Front cover of a round floor robot, which senses contact. Heights are from the floor, places from the robot's centre. 100,000 a year.
- Cover the front half. The rear wall starts 2 mm behind the centre.
- Clear the chassis (radius 166.5, top at 66, but cut down to 24 within 80 to each side of the nose). Rest and slide on a skirt (radius 171.4, top at 15). Close the gap to the deck (radius 159.5, underside at 71).
- Slide 3.5 mm rearward between pegs 168.7 to each side, with faces 14.8 and 9.7 ahead and tops at 20.
- Take two springs' push 69.5 to each side, 153.5 ahead, 31 high.
- After 1.2 mm, break light beams 47 to each side, 152.5 ahead, 40 to 45 high.
- Hold an 80 x 26 round-ended window at the nose, 48 high.
- Leave a view for a fixed sensor on the right, 34 ahead: two 5 mm eyes, 4.5 above and below 44.
- Survive bumps of 4.6 kg at 0.3 m/s.

The cover has to move freely, yet take ½ x 4.6 x 0.3² = 0.21 J at the end of its stroke. PC-ABS is tough enough for that, and moulding puts all the contact ribs into one piece. The upright wall is 2.1 to 3.1 mm, thickest in the lower band.

A lip runs in to radius 157 under the deck's edge, so the gap stays covered. The ends stop 2 mm ahead of the centre. That leaves 4 mm to the rear wall, more than the stroke.

A 1.4 mm rib on each side works between the pegs. Four more ribs at the nose reach the chassis about 0.1 mm after full travel and take a hard knock. The beam ribs start 1.2 mm ahead of their beams.

The sensor's slot is 10 mm wide, since a 5 mm eye and 3.5 mm of travel need 8.5. Window and slot each take a slide in the mould. A small notch interrupts the lower edge near each end.

The part in CadQuery (millimetres):

```python
"""Bumper."""

import math
import cadquery as cq


def polar(r, angle):
    return (r * math.sin(math.radians(angle)), -r * math.cos(math.radians(angle)))


def pair(x, y):
    """A spot on the left, then on the right."""
    return [(side * x, y, 0) for side in SIDES]


SIDES = (1, -1)
DRAFT, STEEP = 1.0, 0.6  # on short and on tall walls
BODY_R = 175
BUMPER_Z, BAND_Z, TAB_Z = 15.2, 23, 11.5
SHOULDER_R, SHOULDER_Z = 172.6, 71
RIM_OUT, RIM_IN, RIM_Z = 169.6, 167.6, 76.5
TROUGH_R, TROUGH_Z = 163.8, 70.7
END_GAP, END_ROUND = 2, 3  # to each side of the middle line; the lower corners there
NOTCH_Y, NOTCH_Z = (-29, -22), 21
WINDOW_L = 80
WINDOW_H = 26
WINDOW_Z = 48
WINDOW_BLEND = 1.4
FRONT_R = 166.5
WALL_EYE_Y = -34
WALL_EYE_Z = 44
BUMP, LIP_R, LIP_Z = 3.5, 157, 69
STOP_Y, STOP_T = -14, 1.4
LEAF_Z = 31
LEAF_RIB, KNOCK_ANGLES = (69.5, -153.5), (21, -21, 36, -36)
BARRIER, BARRIER_SEAT, BARRIER_PITCH = (52, -143.5), 40, 10  # its screw; its peg lies further in
BEAM, TRIP = (BARRIER[0] - BARRIER_PITCH / 2, BARRIER[1] - 9), 1.2  # a rib of the bumper breaks the beam after a third of the stroke


def outline(points):
    """A polygon; a third number rounds that corner."""
    corners = [tuple(p[:2]) for p in points]
    sketch = cq.Sketch().polygon([*corners, corners[0]])
    for p in points:
        if len(p) > 2:
            corner = cq.selectors.NearestToPointSelector((p[0], p[1], 0))
            sketch = sketch.reset().vertices(corner).fillet(p[2])
    return sketch.reset()


def rib(places, length, width, tip):
    """Ribs at places (x, y, angle), widening from the tip up."""
    height = 74 - tip
    growth = 2 * height * math.tan(math.radians(STEEP))
    solid = (
        cq.Workplane("XY")
        .rect(length, width)
        .workplane(offset=height)
        .rect(length + growth, width + growth)
        .loft(ruled=True)
        .val()
    )
    return [solid.moved(cq.Location((x, y, tip), (0, 0, 1), angle)) for x, y, angle in places]


def turned(points):
    """A profile (radius, z) revolved about z."""
    return cq.Workplane("XZ").placeSketch(outline(points)).revolve(360, (0, 0, 0), (0, 1, 0))


def pill_opening(on, origin, length, width, depth, draft, angle=0):
    """A slot that widens by the draft over its depth."""
    growth = 2 * abs(depth) * math.tan(math.radians(draft))
    return (
        cq.Workplane(on, origin=origin)
        .slot2D(length, width, angle)
        .workplane(offset=depth)
        .slot2D(length + growth, width + growth, angle)
        .loft(ruled=True)
    )


RIM = [(SHOULDER_R, SHOULDER_Z, 2), (RIM_OUT, RIM_Z, 0.8), (RIM_IN, RIM_Z, 0.8), (TROUGH_R, TROUGH_Z, 1)]
BUMPER_INSIDE = [(LIP_R, LIP_Z), (164.9, LIP_Z, 1.5), (168.1, 73.4), (168.6, 73.4), (170.3, 70.4), (172, BUMPER_Z)]

notches = (
    cq.Workplane("XY", origin=(0, sum(NOTCH_Y) / 2, BUMPER_Z))
    .rect(400, NOTCH_Y[1] - NOTCH_Y[0])
    .extrude(NOTCH_Z - BUMPER_Z, taper=DRAFT)
)
window = pill_opening("XZ", (0, -164, WINDOW_Z), WINDOW_L, WINDOW_H, 36, 3)
slot = pill_opening("YZ", (-164, WALL_EYE_Y - BUMP / 2, WALL_EYE_Z), 22, 10, -36, DRAFT, 90)  # for the wall sensor

band = [(BODY_R, BUMPER_Z), (BODY_R - 0.15, BAND_Z, 0.8), (BODY_R - 1.2, BAND_Z + 1.5)]

tab = [(NOTCH_Y[1], BUMPER_Z), (NOTCH_Y[1] + 0.07, TAB_Z, 1), (-END_GAP - 0.07, TAB_Z, END_ROUND), (-END_GAP, BUMPER_Z)]
tabs = turned([(172.7, TAB_Z), (BODY_R - 0.07, TAB_Z), (BODY_R, BUMPER_Z), (172.6, BUMPER_Z)]).intersect(
    cq.Workplane("YZ").placeSketch(outline(tab)).extrude(200, both=True)
)

rib_solids = [
    *rib(pair(169.6, STOP_Y), 6, STOP_T, BUMPER_Z),
    *rib([(*polar(171.4, a), a + 90) for a in (63, -63)], 3, 1.2, BUMPER_Z),
    # These land on the chassis just after the stop ribs reach the rear pegs, and take a knock
    *rib([(*polar(FRONT_R + BUMP * math.cos(math.radians(a)) + 2.1, a), a + 90) for a in KNOCK_ANGLES], 4, 1.2, BUMPER_Z),
    *rib(pair(LEAF_RIB[0], LEAF_RIB[1] - 2.5), 1.3, 5, LEAF_Z - 5),
    *rib(pair(BEAM[0], BEAM[1] - TRIP - 6.5), 1.2, 13, BARRIER_SEAT - 1),
]
ribs = (
    cq.Workplane("XY")
    .newObject(rib_solids)
    .combine()
    .intersect(turned([(150, BUMPER_Z), (173, BUMPER_Z), (171.4, 70.6), (168.6, 74.8), (164.4, LIP_Z + 0.8), (150, LIP_Z + 0.8)]))
)

bumper = turned([*band, *RIM, (LIP_R, TROUGH_Z), *BUMPER_INSIDE]).cut(notches).cut(window).cut(slot)
bumper = (
    bumper.edges()
    .filter(
        lambda e: e.BoundingBox().ymax < -164
        and all(math.hypot(end.x, end.y) > SHOULDER_R for end in (e.startPoint(), e.endPoint()))
    )
    .fillet(WINDOW_BLEND)
)
rear = (
    cq.Workplane("XY", origin=(0, (200 - END_GAP) / 2, BUMPER_Z))
    .rect(400, 200 + END_GAP)
    .extrude(RIM_Z - BUMPER_Z, taper=-STEEP)
)

result = bumper.union(tabs).union(ribs).cut(rear)
```
